This piece hides the valve body at the foot of a floor pump and keeps dirt and shoes off it; it carries no pressure. Measure from the barrel's axis at floor level, y to the rear. It stands at z = 8 in a pocket of 30.5 mm radius round the axis, narrowing to a nose about 25 mm wide at y = -92.7. Two 4.8 mm screws come from below at (±17, -36), their tips at z = 23.5. It must drop straight down over a 16 mm riser at y = -31.5, whose 15.6 mm outlet points forward to y = -47 at z = 50. An apron 15 mm wide hangs under the outlet's front end, down to z = 28. The 32 mm barrel is fitted afterwards. Inside, screw bosses reach 26.7 mm from the axis up to z = 27, and a 39.6 mm socket rises to z = 60, sloping down 27° forward of y = 2. Lower down, a 20.8 mm well round the riser reaches z = 35, and a 16 mm valve gallery, its top at z = 24, runs forward to y = -51.7 with its plug. A 15 mm hose elbow sits in front of the outlet at z = 50. Yearly need: 100,000.

The contents are tall at the barrel and low in front, so the cover is a hump whose top ramps from about 75 mm at the back to 12 mm at the nose. That slope follows the socket and passes well under the hose elbow.

It is injection moulded in glass-filled polypropylene with a 2.5 mm wall. The inside radius of 27.8 mm clears the screw bosses by about 1 mm. The sides lean in 4° above the pocket, which also gives draft, and the ramp's edges are rounded 2 mm.

Two openings let it go on from above: a round one for the barrel, about 0.5 mm wider than the tube at its tightest, and a keyhole about 17 mm wide that passes both riser and outlet. Once the cover is down, the riser's apron screens the front of the keyhole. The screws bite into 4 mm pilot holes in bosses tied to the side walls by ribs, so a kick on the hump doesn't bend the bosses alone.

CAD program (CadQuery, mm):

```python
"""Cover."""

from math import asin, cos, radians, sin, tan
import cadquery as cq

RIB_DRAFT = 0.6
TAPER = tan(radians(RIB_DRAFT))
TREAD_CROWN = 22.5
DECK_Z = 8
RIB_T = 1.4
COVER_SCREWS = [(-17, -36), (17, -36)]
BOSS_D, PILOT_D = 10.4, 4
COVER_R, COVER_NOSE, COVER_TIP, COVER_WALL, COVER_LEAN = 30.3, (12.5, -90.5), -92.5, 2.5, 4
RAMP = [(-98, 11.2), (-85, 13), (-70, 17), (-52, 26.5), (-33, 42.5), (-15, 56), (5, 66), (35, 76)]
BARREL_D = 32
RISER_Y = -31.5
RISER_D = 16
OUTLET_L = 15.5


def cone(d, z, height, draft, at=((0, 0),)):
    """Drafted bosses or cored holes: d across at z, narrowing over the height."""
    return cq.Workplane("XY", origin=(0, 0, z)).pushPoints(at).circle(d / 2).extrude(height, taper=draft)


def rib(x, y, length, z, height, t=RIB_T):
    """A drafted rib along x that thickens upward from its edge at z."""
    root = t / 2 + height * TAPER
    return (
        cq.Workplane("YZ", origin=(x, y, 0))
        .polyline([(t / 2, z), (root, z + height), (-root, z + height), (-t / 2, z)])
        .close()
        .extrude(length / 2, both=True)
    )


def cover_plan(grow, z):
    r, nose = COVER_R + grow, (COVER_NOSE[0] + 0.8 * grow, COVER_NOSE[1] - 0.8 * grow)
    # the flanks are arcs that leave the round end along y
    dx = r - nose[0]
    flank_r = (dx**2 + nose[1] ** 2) / (2 * dx)
    half = asin(-nose[1] / flank_r) / 2
    mid = (r - flank_r + flank_r * cos(half), -flank_r * sin(half))
    plan = (
        cq.Workplane("XY", origin=(0, 0, z))
        .moveTo(r, 0)
        .threePointArc((0, r), (-r, 0))
        .threePointArc((-mid[0], mid[1]), (-nose[0], nose[1]))
        .threePointArc((0, COVER_TIP - grow), nose)
        .threePointArc(mid, (r, 0))
        .wire()
        .val()
    )
    return plan.fillet2D(3, [v for v in plan.Vertices() if v.Y < -50])


def cover_form(wall):
    """The outside of the hump or, with a wall, the room under it."""
    top = RAMP[-1][1] + 2
    levels = ((DECK_Z, 0), (TREAD_CROWN, 0.2), (top, (top - TREAD_CROWN) * tan(radians(COVER_LEAN))))
    form = cq.Solid.makeLoft([cover_plan(-inset - wall, z) for z, inset in levels], True)
    above = (
        cq.Workplane("YZ", origin=(-40, 0, 0))
        .spline([(y + 0.4 * wall, z - 0.95 * wall) for y, z in RAMP])
        .lineTo(40, top + 5)
        .lineTo(-100, top + 5)
        .close()
        .extrude(80)
    )
    return cq.Workplane(obj=form).cut(above)


# screw bosses, tied to the wall
bosses = cone(BOSS_D - 0.8, DECK_Z, 40, -RIB_DRAFT, COVER_SCREWS)
for x, y in COVER_SCREWS:
    bosses = bosses.union(rib(1.5 * x, y, 10, DECK_Z, 40))
bosses = bosses.cut(cone(PILOT_D, DECK_Z, 40, RIB_DRAFT, COVER_SCREWS))

room = cover_form(COVER_WALL).cut(bosses)

r = RISER_D / 2 + 0.5  # the keyhole passes over riser and outlet
back = -OUTLET_L - 0.5
keyhole = (
    cq.Sketch()
    .polygon([(r, back), (r, r), (-r, r), (-r, back), (r, back)])
    .vertices("<Y")
    .fillet(1)
    .reset()
    .vertices(">Y")
    .fillet(r - 0.5)
    .reset()
)

cover = (
    cover_form(0)
    .faces("%EXTRUSION")
    .edges()
    .fillet(2)
    .cut(room)
    .cut(cone(BARREL_D + 1, 48, 26, RIB_DRAFT))
    .cut(cq.Workplane("XY", origin=(0, RISER_Y, 25)).placeSketch(keyhole).extrude(27, taper=RIB_DRAFT))
)

result = cover
```
